- Spar between a drone's hinge socket and its motor mount.
- Distances from the inner end: the socket grips the first 30 mm. The mount's seat ends at 243 mm, and it grips the last 33 mm. The motor's axis is at 303 mm.
- Both bores are 26.1 mm.
- The 3 mm tip of a locating screw enters the wall 6.5 mm from each end, on one line, and sets the motor's axis square to the hinge.
- Two 12 AWG leads, a signal lead and an XT30 plug pass through.
- At the motor: 40 N up in flight, 60 N down when leaned on.
- Price comes before stiffness.
- Make 800 a year, for dry outdoor use.

Price leads here, so this is stock phenolic laminate tube, sawn to 243 mm and drilled. It also insulates the leads if one chafes.

The tube is 26 mm outside with a 1 mm wall, which leaves a 24 mm bore for leads and plug. The worst bending is at the socket's mouth, 273 mm from the motor: 60 N x 273 mm / 473 mm³ = 35 MPa, which the laminate should carry.

Stiffness is the weak side. At about 7 GPa the motor rises some 6 mm under 40 N. A carbon tube of the same size would cure that, at a higher price.

Each end has one 3.1 mm hole through one wall only. Both are drilled in one setting, because any twist between them would tilt the motor.

The model, in build123d:

```python
"""Arm tube. Both key holes lie on one line, so the motor's axis stands square to the hinge."""

from build123d import *

SOCKET_SEAT = 15  # the tube's inner end, from the hinge's pivot
ARM_D = 26
ARM_WALL = 1
MOTOR_AT = 318  # along the arm, from the pivot
COLLAR_SEAT = -60
ARM_L = MOTOR_AT + COLLAR_SEAT - SOCKET_SEAT
KEY_AT = 6.5
KEY_HOLE = 3.1
UP = (Align.CENTER, Align.CENTER, Align.MIN)


def tube(d, wall, length):
    with BuildPart() as piece:
        with BuildSketch():
            Circle(d / 2)
            Circle(d / 2 - wall, mode=Mode.SUBTRACT)
        extrude(amount=length)
    return piece.part


with BuildPart() as arm:
    add(tube(ARM_D, ARM_WALL, ARM_L))
    with Locations(*[Pos(0, 0, z) * Rot(0, 90, 0) for z in (KEY_AT, ARM_L - KEY_AT)]):
        Cylinder(KEY_HOLE / 2, ARM_D, align=UP, mode=Mode.SUBTRACT)

result = arm.part
```
